Where a window motor's output hub leaves the gearbox, rain from inside the door must stay out and grease must stay in.

- The hub is acetal, 22.8 mm across, and turns at up to 80 rpm for a few seconds at a time, either way. It can shift 0.1 mm sideways.
- The fixed cover is PBT-GF30. Its neck has a seat 27 mm across and 2.8 mm deep from the top face; below the seat the bore is 24.8 mm. The cover is pushed down over the hub, so the hub enters the seal from below.
- Nothing may stand above the neck.
- There is no pressure difference to hold.
- Outdoor air with ozone, grease, −40 to 80 °C.
- 200,000 a year.

Ozone on one side and grease on the other point to chloroprene rubber. It is compression moulded and cured directly into the cover's seat, on a coat of bonding agent, since chloroprene does not stick to PBT by itself. So there is no press fit to leak and no metal case to buy.

The body fills the seat: 27 mm outside, 24.8 inside, 2.8 high. One lip reaches inward, its top face 1.3 mm below the top of the neck. It is 1.1 mm thick at the heel and 0.8 at the edge, and bends easily. Its free bore is 21.9 mm, so it bites 0.45 mm on the radius. When the hub shifts by 0.1, 0.35 mm of bite remains on the far side.

The 1.3 mm keep the lip below the top of the neck. The hub comes from below and turns it up: 1.45 mm of lip must fit into a gap of 1.0 mm, so its edge can rise √(1.45² − 1.0²) = 1.05 mm, and 1.14 mm where the hub has shifted towards it. A lip flush with the neck would stand that far above it; this one stays 1.3 − 1.14 = 0.16 mm below. Under its heel, 0.4 mm of the body's height remains.

Rubbing speed is π × 22.8 mm × 80 / 60 s = 0.1 m/s, so a light lip on greased plastic is reasonable without a hard sleeve. Wear of the hub is the open question for the endurance test.

The model, in FreeCAD:

```python
"""Lip seal. Bonded into the cover's neck, with z = 0 on the seat's floor, 2.8 below the neck's top face; the lip is drawn free, so it reaches inside the hub's surface (LAND_D)."""

import FreeCAD as App
import Part
from FreeCAD import Vector

NECK_BORE = 24.8
LIP_SEAL_D = 27
LIP_SEAL_H = 2.8
LIP_BITE = 0.45
LIP_DROP = 1.3  # from the neck's top face down to the lip, whose edge the hub turns up by as much as 1.14
LAND_D = 22.8


def turned(*points):
    """An outline of (radius, height), revolved about z."""
    outline = [Vector(r, 0, z) for r, z in points]
    face = Part.Face(Part.makePolygon(outline + outline[:1]))
    return face.revolve(Vector(0, 0, 0), Vector(0, 0, 1), 360)


seat, heel, lip = LIP_SEAL_D / 2, NECK_BORE / 2, LAND_D / 2 - LIP_BITE
top = LIP_SEAL_H - LIP_DROP

result = turned((heel, 0), (seat, 0), (seat, LIP_SEAL_H), (heel, LIP_SEAL_H), (heel, top), (lip, top), (lip, top - 0.8), (heel, top - 1.1))
Part.show(result)
```
